- Job: stands out of a wooden front and carries a hanging drop handle. Datum: the wood's face.
- A loose rosette, 20 mm across and 4 thick with a 7 mm bore, lies on the wood. The post must clamp it.
- An M4 thread stands up to 7 mm out of the wood.
- The drop has a flat eye, 3 thick and 7 across. It turns on a 2 x 10 mm steel pin 15 mm out from the wood, and swings from hanging down to straight out.
- Pull: 100 N, outward or down.
- Touched daily, indoors, and on show.
- Six on each desk: 720 a year.

A round, polished part in these numbers is turned from bar without any tooling, so I choose free-cutting brass, C360.

A 6.9 mm spigot centres the rosette. It starts 0.5 mm clear of the wood, so the 10 mm flange above it clamps the rosette before the spigot can touch. A hollow neck leads to a 12 mm ball round the pivot.

The ball is slotted 3.5 mm wide for the eye. The slot's floor lies 4 mm from the pivot, and the eye's radius is 3.5. The cross hole is 1.98 mm, a press fit, and the ball hides the pin's whole length.

The M4 thread is 7.6 deep. Its drilled hole stops 1.7 mm short of the slot. Round the thread the neck is about 6.8 mm across. A 100 N downward pull acts 7 mm further out: 700 Nmm / 27 mm³ = 26 MPa, low for brass.

The model, in CadQuery:

```python
"""Pull post."""

from math import cos, radians, sin
import cadquery as cq

PLAY = 0.5
FIT = 0.2
ROSE_T = 4
ROSE_BORE = 7
PULL_THREAD = 4
PULL_TAP = 7.6
TAP_DRILL = 3.3
TAP_DRILL_L = 8.8
PIVOT = 15
BALL_D = 12
EYE_D = 7
EYE_T = 3
PIVOT_HOLE = 1.98


def turned_pull_post():
    spigot, ball = (ROSE_BORE - FIT / 2) / 2, BALL_D / 2
    waist = (ball * sin(radians(45)), PIVOT - ball * cos(radians(45)))
    return (
        cq.Workplane("XZ")
        .moveTo(0, PIVOT + ball)
        .lineTo(0, PLAY)
        .lineTo(spigot, PLAY)
        .lineTo(spigot, ROSE_T)
        .lineTo(5, ROSE_T)
        .lineTo(5, ROSE_T + 1.5)
        .radiusArc(waist, 3.5)
        .threePointArc((ball, PIVOT), (0, PIVOT + ball))
        .close()
        .revolve(360, (0, 0), (0, 1))
    )


slot = cq.Workplane("XY", origin=(0, 0, PIVOT - EYE_D / 2 - PLAY)).box(
    EYE_T + PLAY, BALL_D, BALL_D + EYE_D / 2 + PLAY, centered=(True, True, False)
)
pivot_hole = (
    cq.Workplane("YZ", origin=(0, 0, PIVOT))
    .circle(PIVOT_HOLE / 2)
    .extrude(BALL_D / 2, both=True)
)
thread = cq.Workplane("XY", origin=(0, 0, PLAY)).circle(PULL_THREAD / 2).extrude(PULL_TAP)
tap_drill = cq.Workplane("XY", origin=(0, 0, PLAY)).circle(TAP_DRILL / 2).extrude(TAP_DRILL_L)

result = turned_pull_post().cut(slot).cut(pivot_hole).cut(thread).cut(tap_drill)
```
